A servo motor's rear housing carries the rear bearing, encoder and cable connectors; sizes run back from the frame's end and out from the shaft axis, angles anticlockwise from the right, seen from behind. It fits a 103 mm register and M4 threads at radius 60.2 mm (30, 150, 240, 300 degrees), a 47 × 14 mm bearing from -9 to 5 mm that slides against a spring 2 mm high (190 N radial, 125 °C), and two 28 mm square connector flanges 55.7 mm up, 20.5 mm to either side and 19 mm back, with M3 screws on a 22.6 mm square. Inside go a 50 mm encoder, tied by M3 screws at radius 36 mm, left and right, 14 mm back, an M4 earth screw at radius 40 mm, 25 degrees, and winding plugs at radius 38.5 mm, 60 degrees, and 40 mm, 90 degrees; a cover with M3.5 screws at radius 54 mm (55, 125, 210, 330 degrees) keeps dust out, 8,000 a year.

Posts, windows, a bearing boss and a connector platform in one thin shell suit pressure die casting, here in A380. Turning and milling finish the fits, the joint faces, the platform and the threads.

The shell is 34 mm long with 2 degrees of draft, a 3.5 mm floor and about 3 mm of wall at the rim. Its 98.6 mm room leaves space round the encoder for plugs and slack leads.

The bearing boss reaches 10 mm forward into the frame, which shortens the motor. Its 47 H7 bore lets the bearing slide, and its floor at 7 mm leaves exactly the spring's 2 mm. A spigot with an O-ring groove centres the housing.

Three posts rise to 14 mm for the encoder's two screws and the earth screw. Two windows in the floor let the winding's sockets through. Each connector has a 17 mm port, and its M3 holes are blind, so no dust enters by the threads.

The part in FreeCAD (millimetres):

```python
"""Rear housing."""

import math
import FreeCAD as App
import Part
from FreeCAD import Vector

LEAD_IN = 0.5
DRILL_POINT = 0.3  # length of a drill's point over its diameter
PITCH = {2.5: 0.45, 3: 0.5, 3.5: 0.6, 4: 0.7, 8: 1.25}
CORE_DRAFT, CORE_FILLET = 3, 0.8
TIE_R = 60.2
TIE_HOLE = 4.5
REAR_TIES = [30, 150, 240, 300]
REGISTER = 103
SPIGOT_PLAY = 0.06
REAR_SPIGOT_L = 5.5
GLAND_DEPTH = 1.2
GLAND_W = 2
GLAND_FROM_TIP = 2
FRAME_END_Z = 138
FRAME_HALF, LOBE_HALF, HOLLOW_R, TOP_EDGE_R, SIDE_EDGE_R = 56.4, 35, 10, 3, 1.5
FLUTE_FROM, FLUTE_AT, FLUTE_TO, FLUTE_DEPTH = 12.5, 19.5, 25, 2
HOUSING_L, HOUSING_DRAFT, EAR_T, EAR_DRAFT = 34, 2, 3, 1
TUB_R, TUB_HALF, TUB_SHOULDER, TUB_FOOT, TUB_CORNER = 53.3, 56.2, 25, 24.4, (1.5, 7.5)
PLATFORM_H, PLATFORM_HALF, PLATFORM_STOCK = 55.7, 36.2, (0.6, 0.2)
RUN_OUT = (55.1, 54.7)  # floor of the flutes at both ends of the housing
ROOM_D, FLOOR_T, BAY_R, BAY_W = 98.6, 3.5, 52, 39
CORNER_CORE, CORNER_CORE_D, CORNER_CORE_DEPTH = (49.3, -27.4), 7.5, 21
SEAT_BOSS_D, SEAT_FROM, SEAT_FLOOR, SEAT_END, SEAT_HOLE = 55, -10, 7, 10, 24
LEAD_ANGLE, LEAD_R, SENSOR_ANGLE, SENSOR_R, WINDOW_GAP = 60, 38.5, 90, 40, 0.4
POST_R, POST_D, POST_TOP, POST_THREAD = 36, 8, 14, 7.5
TETHER_POSTS, EARTH_ANGLE, EARTH_R = [0, 180], 25, 40
PORT_D, PORT_DEPTH, PORT_THREAD, PORT_BAY_W = 17, 12, 4.6, 14  # each plug passes its port
COVER_SCREW_R = 54
COVER_SCREW_D = 3.5
COVER_THREAD = 9
COVER_SCREWS = [55, 125, 210, 330]
SEAT_PLAY = 0.02
REAR_BEARING = (20, 47, 14, 28.6, 38.4, 7.9)
PHASE_PLUG = (14, 5)
SENSOR_PLUG = (6, 4)
PLUG_PLAY = 0.1
PLUG_KEY = 1
SOCKET_WALL = 0.8
LATCH_T = 1
LATCH_GAP = 1.8
PORT_X, PORT_Z = 20.5, 157
BASE_SCREW_D = 3
BASE_SCREW_PITCH = 22.6


def polar(r, angle, z=0):
    return Vector(r * math.cos(math.radians(angle)), r * math.sin(math.radians(angle)), z)


def lean(depth, draft):
    return depth * math.tan(math.radians(draft))


def half_section(*points):
    """A face of (radius, z) points, to be revolved about z."""
    corners = [Vector(r, 0, z) for r, z in points]
    return Part.Face(Part.makePolygon(corners + corners[:1]))


def revolved(*points):
    return half_section(*points).revolve(Vector(0, 0, 0), Vector(0, 0, 1), 360)


def arcs_and_lines(arcs):
    """A closed wire along (start, end, centre) arcs, with lines across the gaps."""
    edges = []
    for (start, end, centre), following in zip(arcs, arcs[1:] + arcs[:1]):
        middle = ((start + end) * 0.5 - centre).normalize() * (start - centre).Length
        edges.append(Part.Arc(start, centre + middle, end).toShape())
        if (following[0] - end).Length > 0.001:
            edges.append(Part.makeLine(end, following[0]))
    return Part.Wire(edges)


def rounded(corners):
    """An outline through (x, y, corner radius) points, all of them right angles."""
    points = [Vector(x, y, 0) for x, y, _ in corners]
    arcs = []
    for i, (_, _, r) in enumerate(corners):
        corner = points[i]
        back = (points[i - 1] - corner).normalize() * r
        ahead = (points[(i + 1) % len(points)] - corner).normalize() * r
        arcs.append((corner + back, corner + ahead, corner + back + ahead))
    return arcs_and_lines(arcs)


def lobed(radius, neck, lobes):
    """A circle with square lobes, each given by its two outer (x, y, corner radius) points, counterclockwise; neck is the fillet at their roots."""
    sides = []
    for (ax, ay, ar), (bx, by, br) in lobes:
        a, b = Vector(ax, ay, 0), Vector(bx, by, 0)
        along = (b - a).normalize()
        inward = Vector(-along.y, along.x, 0)
        first, last = [along * s - inward * math.sqrt((radius + neck) ** 2 - s ** 2)
                       for s in (a.dot(along) - neck, b.dot(along) + neck)]
        on_circle = radius / (radius + neck)
        sides.append([(first * on_circle, first + along * neck, first),
                      (a + inward * ar, a + along * ar, a + (inward + along) * ar),
                      (b - along * br, b + inward * br, b + (inward - along) * br),
                      (last - along * neck, last * on_circle, last)])
    arcs = []
    for side, following in zip(sides, sides[1:] + sides[:1]):
        arcs += side + [(side[-1][1], following[0][0], Vector(0, 0, 0))]
    return arcs_and_lines(arcs)


def ruled(z1, outline1, z2, outline2):
    """A solid with straight walls between two outlines."""
    return Part.makeLoft([outline1.translated(Vector(0, 0, z1)), outline2.translated(Vector(0, 0, z2))], True, True)


def both_sides(right):
    return right + [(-x, y, r) for x, y, r in reversed(right)]


def tap_drill(d):
    return round(d - PITCH[d] + 0.001, 2 if d < 3 else 1)


def drilled_depth(d, thread):
    return thread + (3 if d > 3 else 2) * PITCH[d]


def tapped_hole(d, thread):
    """A blind tapped hole from z = 0 toward -z."""
    r, depth = tap_drill(d) / 2, drilled_depth(d, thread)
    return revolved((0, 0), (d / 2, 0), (d / 2, -thread), (r, -thread), (r, -depth), (0, -depth - 2 * r * DRILL_POINT))


def gland_from(length):
    """From a spigot's root to its O-ring gland."""
    return length - GLAND_FROM_TIP - GLAND_W


def spigot(z, way, length):
    """The outside of a spigot with its O-ring gland, from its root at z to its tip."""
    r, gland, start = (REGISTER - SPIGOT_PLAY) / 2, REGISTER / 2 - GLAND_DEPTH, gland_from(length)
    steps = [(r, 0), (r, start), (gland, start), (gland, start + GLAND_W), (r, start + GLAND_W), (r, length - LEAD_IN), (r - LEAD_IN, length)]
    return [(radius, z + way * along) for radius, along in steps]


def frame_outline(inset=0):
    half, lobe, top_half = FRAME_HALF - inset, LOBE_HALF - inset, PLATFORM_HALF - inset
    hollow, side_edge = HOLLOW_R + inset, SIDE_EDGE_R - inset
    lower = [(lobe, -half, TOP_EDGE_R - inset), (lobe, -lobe, hollow), (half, -lobe, side_edge)]  # flat underside
    upper = [(half, lobe, side_edge), (top_half, lobe, hollow), (top_half, half, 1 - inset)]
    return rounded(both_sides(lower + upper))


def tub_outline(inset, top, corner=TUB_CORNER[1]):
    """The rear housing's round body with its four lobes."""
    half, tower, foot = TUB_HALF - inset, PLATFORM_HALF - 0.2 - inset, TUB_FOOT - inset
    low, shoulder = inset + 0.2 - LOBE_HALF, TUB_SHOULDER - 2 * inset
    lobes = [[(half, low, corner), (half, shoulder, 2.5)],
             [(tower, top, 2.2 - inset), (-tower, top, 2.2 - inset)],
             [(-half, shoulder, 2.5), (-half, low, corner)],
             [(-foot, -half, 4.5 - inset), (foot, -half, 4.5 - inset)]]
    return lobed(TUB_R - inset, 1.5 + inset, lobes)


def room_outline(inset=0):
    """The encoder's room, with a bay in each lobe and under each receptacle"""
    end, side, r = BAY_R - inset, BAY_W / 2 - inset, 3 - inset
    port, port_r = PORT_BAY_W / 2 - inset, 2.5 - inset
    lobes = [[(end, -side, r), (end, side, r)],
             [(PORT_X + port, end, port_r), (PORT_X - port, end, port_r)],
             [(-PORT_X + port, end, port_r), (-PORT_X - port, end, port_r)],
             [(-end, side, r), (-end, -side, r)],
             [(-side, -end, r), (side, -end, r)]]
    return lobed(ROOM_D / 2 - inset, 1 + inset, lobes)


def port_screws():
    """(x, z) of the receptacles' eight screws; this z counts from the motor's mounting face, 138 in front of the frame's end."""
    half = BASE_SCREW_PITCH / 2
    return [(side * PORT_X + dx, PORT_Z + dz) for side in (1, -1) for dx in (half, -half) for dz in (-half, half)]


def housing_posts():
    """Tip and thread of the posts for the encoder's tether and the earth lug"""
    return [(polar(POST_R, a, POST_TOP), 3) for a in TETHER_POSTS] + [(polar(EARTH_R, EARTH_ANGLE, POST_TOP), 4)]


def phase_place(z):
    """Of the phases' plug and socket, at 60 degrees; the latch looks away from the sensor plug at 90 degrees."""
    return App.Placement(polar(LEAD_R, LEAD_ANGLE, z), App.Rotation(Vector(0, 0, 1), LEAD_ANGLE + 180))


def sensor_place(z):
    return App.Placement(polar(SENSOR_R, SENSOR_ANGLE, z), App.Rotation(Vector(0, 0, 1), SENSOR_ANGLE))


def socket_outline(size, gap=0):
    length, width = size
    rim = PLUG_PLAY + SOCKET_WALL + gap
    x, low = length / 2 + rim, -width / 2 - PLUG_KEY - rim
    high, r = low + PLUG_KEY + width + LATCH_GAP + LATCH_T + 2 * rim, SOCKET_WALL + gap
    return rounded(both_sides([(x, low, r), (x, high, r)]))


def housing_shell():
    """The housing before its bearing seat, platform, ports and screw holes are cut; the spigot, with its groove, is already as turned."""
    inset, top = lean(HOUSING_L - EAR_T, HOUSING_DRAFT), PLATFORM_H + PLATFORM_STOCK[1]
    boss, ring = SEAT_BOSS_D / 2, REGISTER / 2 - FLOOR_T
    sections = []
    for z, floor in zip((0, HOUSING_L), RUN_OUT):
        points = [Vector(floor, FLUTE_AT, z), Vector(floor + FLUTE_DEPTH, FLUTE_FROM, z), Vector(floor + FLUTE_DEPTH, FLUTE_TO, z)]
        sections.append(Part.makePolygon(points + points[:1]))
    flutes = [Part.makeLoft(sections, True, True)]
    flutes += [f.mirror(Vector(0, 0, 0), Vector(0, 1, 0)) for f in flutes]
    flutes += [f.mirror(Vector(0, 0, 0), Vector(1, 0, 0)) for f in flutes]

    # Ear plate and drafted tub
    ear = ruled(0, frame_outline(), EAR_T, frame_outline(lean(EAR_T, EAR_DRAFT)))
    tub = ruled(EAR_T, tub_outline(0, PLATFORM_H + PLATFORM_STOCK[0], TUB_CORNER[0]), HOUSING_L, tub_outline(inset, top))
    room = ruled(HOUSING_L, room_outline(), FLOOR_T, room_outline(lean(HOUSING_L - FLOOR_T, HOUSING_DRAFT)))
    shell = ear.fuse(tub).removeSplitter().cut(flutes).cut(room)
    shell = shell.makeFillet(1.2, [e for e in shell.Edges if abs(e.CenterOfMass.z - FLOOR_T) < 0.01])

    # Spigot, bearing boss, windows for the stator's sockets, cored corners and posts
    rim = revolved(*spigot(0, -1, REAR_SPIGOT_L), (ring, -REAR_SPIGOT_L), (ring - lean(REAR_SPIGOT_L, CORE_DRAFT), 0))
    seat_boss = revolved((0, SEAT_FROM), (boss, SEAT_FROM), (boss + lean(SEAT_END, CORE_DRAFT), 0), (boss, SEAT_END), (0, SEAT_END))
    shell = shell.fuse(rim).fuse(seat_boss).removeSplitter()
    roots = [e for e in shell.Edges if -0.01 < e.CenterOfMass.z < FLOOR_T + 0.01
             and e.isClosed() and isinstance(e.Curve, Part.Circle) and boss < e.Curve.Radius < ring]
    shell = shell.makeFillet(CORE_FILLET, roots)
    for place, size in ((phase_place(0), PHASE_PLUG), (sensor_place(0), SENSOR_PLUG)):
        height = FLOOR_T + 1
        window = ruled(0, socket_outline(size, WINDOW_GAP), height, socket_outline(size, WINDOW_GAP + lean(height, 2 * CORE_DRAFT)))
        shell = shell.cut(window.transformed(place.toMatrix()))
    core_r = CORNER_CORE_D / 2
    shell = shell.cut([Part.makeCone(core_r, core_r - lean(CORNER_CORE_DEPTH, HOUSING_DRAFT), CORNER_CORE_DEPTH,
                                     Vector(side * CORNER_CORE[0], CORNER_CORE[1], 0)) for side in (1, -1)])
    post_h = POST_TOP - FLOOR_T
    posts = [Part.makeCone(POST_D / 2 + lean(post_h, CORE_DRAFT), POST_D / 2, post_h, tip - Vector(0, 0, post_h))
             for tip, _ in housing_posts()]
    return shell.multiFuse(posts).removeSplitter()


seat, housing = (REAR_BEARING[1] + SEAT_PLAY) / 2, housing_shell()
cover_thread, port_thread = tapped_hole(COVER_SCREW_D, COVER_THREAD), tapped_hole(BASE_SCREW_D, PORT_THREAD)
post_threads = [tapped_hole(d, POST_THREAD).translated(tip) for tip, d in housing_posts()]

# Seat 47 H7 of the floating 6204 bearing
housing = housing.cut(revolved((0, SEAT_FROM), (seat + LEAD_IN, SEAT_FROM), (seat, SEAT_FROM + LEAD_IN), (seat, SEAT_FLOOR),
                               (SEAT_HOLE / 2, SEAT_FLOOR), (SEAT_HOLE / 2, SEAT_END), (0, SEAT_END)))
housing = housing.cut(post_threads)
housing = housing.cut([Part.makeCylinder(TIE_HOLE / 2, HOUSING_L + 2, polar(TIE_R, a, -1)) for a in REAR_TIES])
housing = housing.cut([cover_thread.translated(polar(COVER_SCREW_R, a, HOUSING_L)) for a in COVER_SCREWS])

# Platform and ports for two M23 receptacles with a 28 flange and four M3 screws; the holes are blind
housing = housing.cut(Part.makeBox(2 * FRAME_HALF, 10, HOUSING_L + 2, Vector(-FRAME_HALF, PLATFORM_H, -1)))
housing = housing.cut([Part.makeCylinder(PORT_D / 2, PORT_DEPTH, Vector(side * PORT_X, PLATFORM_H, PORT_Z - FRAME_END_Z), Vector(0, -1, 0))
                       for side in (1, -1)])
port_thread = port_thread.rotated(Vector(0, 0, 0), Vector(1, 0, 0), -90)
housing = housing.cut([port_thread.translated(Vector(x, PLATFORM_H, z - FRAME_END_Z)) for x, z in port_screws()])

result = housing
Part.show(result)
```
